Each wheel of a small rover turns on a short axle, driven from inside the body through an Oldham coupling. Ten axles a year.

Datum: inboard face of the inner bearing; outboard positive.

- Two 688 bearings (8 × 16 × 5), at 0 to 5 and 15 to 20.
- A 1.2 mm wave washer follows at 20, then a 0.8 mm circlip that holds the preload.
- A lip seal for an 8 mm shaft, at 23 to 27.
- The hub has an 8 H7 bore with its floor at 45. It takes a 2.5 mm drive pin at 30.5 and a set screw at 40, both on the same side.
- The coupling disc is 19 mm in diameter. Its outboard face is at −6.15, with a slot 5 wide and 3 deep.
- A fixed retaining ring, bored 13.5, lies just inboard of 0; the housing's end is at −3.
- 65 N across the axle at 40; 1.5 N·m peak torque.

The coupling's driven half can be part of the axle, which saves a joint and its set screw. The head is 19 mm in diameter and carries a tenon 4.95 mm wide and 3 mm high.

The axle is turned from 303 stainless, which machines easily and does not rust under the seal. A 10.4 mm shoulder locates the inner bearing and passes through the retaining ring. The journal is ground to 8 mm for bearings and seal. The last 17 mm are 7.97 mm, so the bearings slide over the hub's seat freely.

At the outer bearing's middle the wheel load bends the axle by 65 × 22.5 = 1.5 N·m, or 29 MPa. A circlip groove of 7.6 mm closes the preloaded stack. A cross hole holds the drive pin, and a 6 mm flat keeps the set screw's burr off the hub's bore.

The model, in CadQuery:

```python
"""Axle. Its head is the driven half of the Oldham coupling, with the full diameter and tenon of a size 19 hub.

z runs outboard from the tenon's end, which lies at -9 from the brief's datum.
"""

import cadquery as cq

DOWEL_D = 2.5
TRACK = 298
HUB_FLOOR = 5
DRIVE_PIN_Z = -9.5
BEARING_ID = 8
BEARING_W = 5
SPACER_L = 10
COUPLING_D = 19
TENON_W = 5
TENON_H = 3
TENON_PLAY = 0.05
HEAD_D, HEAD_L, SHOULDER_D, SHOULDER_L, TENON_LEAD = COUPLING_D, 5, 10.4, 4, 0.3
SEAT_D, SEAT_L, FLAT_W, FLAT_Y, AXLE_CHAMFER = 7.97, 17, 6, 3.4, 0.8
WAVE_T, CIRCLIP_T, CIRCLIP_GROOVE_D, CIRCLIP_GROOVE_W = 1.2, 0.8, 7.6, 0.9  # groove to DIN 471
AXLE_AT = 100
WHEEL_AT = TRACK / 2
BEARINGS_AT = [AXLE_AT + HEAD_L + SHOULDER_L + k * (BEARING_W + SPACER_L) for k in (0, 1)]
WAVE_AT = BEARINGS_AT[1] + BEARING_W
AXLE_L = WHEEL_AT + HUB_FLOOR - AXLE_AT

axle = (
    cq.Workplane("XY")
    .circle(HEAD_D / 2).extrude(HEAD_L)
    .edges("%CIRCLE").chamfer(TENON_LEAD)
    .faces(">Z").workplane().circle(SHOULDER_D / 2).extrude(SHOULDER_L)
    .faces(">Z").workplane().circle(BEARING_ID / 2).extrude(AXLE_L - SEAT_L - HEAD_L - SHOULDER_L)
    .faces(">Z").workplane().circle(SEAT_D / 2).extrude(SEAT_L)
    .faces(">Z").edges().chamfer(AXLE_CHAMFER)
)

tenon_sides = (
    cq.Workplane("XY")
    .rarray(HEAD_D + TENON_W - TENON_PLAY, 1, 2, 1)
    .rect(HEAD_D, HEAD_D)
    .extrude(TENON_H)
)
axle = axle.cut(tenon_sides).faces("<Z").edges("|Y").chamfer(TENON_LEAD)

circlip_groove = (
    cq.Workplane("XY", origin=(0, 0, WAVE_AT + WAVE_T + CIRCLIP_T - AXLE_AT))
    .circle(BEARING_ID)
    .circle(CIRCLIP_GROOVE_D / 2)
    .extrude(-CIRCLIP_GROOVE_W)
)
flat = (
    cq.Workplane("XY", origin=(0, FLAT_Y, WHEEL_AT - AXLE_AT))
    .box(2 * SEAT_D, SEAT_D, FLAT_W, centered=(True, False, True))
)
drive_pin_hole = (
    cq.Workplane("XZ", origin=(0, 0, WHEEL_AT + DRIVE_PIN_Z - AXLE_AT))
    .circle(DOWEL_D / 2)
    .extrude(SEAT_D, both=True)
)

result = axle.cut(circlip_groove).cut(flat).cut(drive_pin_hole)
```
